Several hand-moved and self-following joints of a standing wheelchair turn on steel pins with the same head and shoulder, and each needs a bearing in its plate. The plate is 7.94 mm thick with a 15 mm hole. The pin is 11.92 mm in diameter with an 18 mm head on one side; on the other, its shoulder is clamped against a 1.6 mm steel washer on the neighbouring plate, which lies 2 mm away. Between head and washer there are 9.44 mm. The worst joint bears 2.1 kN from a hanging user and turns by up to 196°, slowly and rarely. Neither head nor washer should rub on the coated plate. A year's chairs take 1,600.

Slow turning under load with no upkeep suits phosphor bronze, and at this size it is a simple piece to turn and ream. The bore is 12 mm and the body 15.05 mm, to be pressed into the plate.

A flange 20 mm wide and 1 mm thick lies under the pin's head and is wider than it, so the head runs on bronze only. The body is 8.14 mm long and comes out 0.2 mm beyond the plate, where it meets the washer before the plate can. The whole is 9.14 mm long, which leaves 0.3 mm of end play between head and washer.

At 2.1 kN the mean pressure is 2,100 / (12 × 9.14) = 19 MPa, which is modest for bronze at this speed.

The model, in build123d:

```python
"""Pivot bush."""

import math
from build123d import *

def minus(p, q):
    return (p[0] - q[0], p[1] - q[1])


PLATE = 7.94
PIVOT_D = 12
PIVOT_BUSH_D = 15
PIVOT_FLANGE = 1


def outline(corners, origin=(0, 0)):
    """A face through corners (x, y) or (x, y, radius), drawn from origin."""
    points = [Vector(*minus(c, origin)) for c in corners]
    edges, spans = [], []
    for k, p in enumerate(points):
        a, b = (points[k - 1] - p).normalized(), (points[(k + 1) % len(points)] - p).normalized()
        r, half = (corners[k][2] if len(corners[k]) > 2 else 0), math.radians(a.get_angle(b)) / 2
        reach = r / math.tan(half)
        spans.append((p + a * reach, p + (a + b).normalized() * (r / math.sin(half) - r) if r else None, p + b * reach))
    for k, (start, middle, end) in enumerate(spans):
        if (start - spans[k - 1][2]).length > 1e-4:
            edges.append(Edge.make_line(spans[k - 1][2], start))
        if middle is not None:
            edges.append(Edge.make_three_point_arc(start, middle, end))
    face = Face(Wire(edges))
    return face if face.normal_at().Z > 0 else -face


def bush_profile(inside, outside, length, flange, height):
    """A flanged bush: the flange stands on z = 0."""
    r, seat = inside / 2, outside / 2
    return [(r, -length), (seat - 0.3, -length), (seat, 0.6 - length), (seat, 0), (flange / 2, 0), (flange / 2, height - 0.3), (flange / 2 - 0.3, height), (r, height)]


PIVOT_BUSH = (PIVOT_D, PIVOT_BUSH_D + 0.05, PLATE + 0.2, 20, PIVOT_FLANGE)
profile = bush_profile(*PIVOT_BUSH)

with BuildPart() as piece:
    revolve(Plane.XZ * outline(profile), Axis.Z)

result = piece.part
```
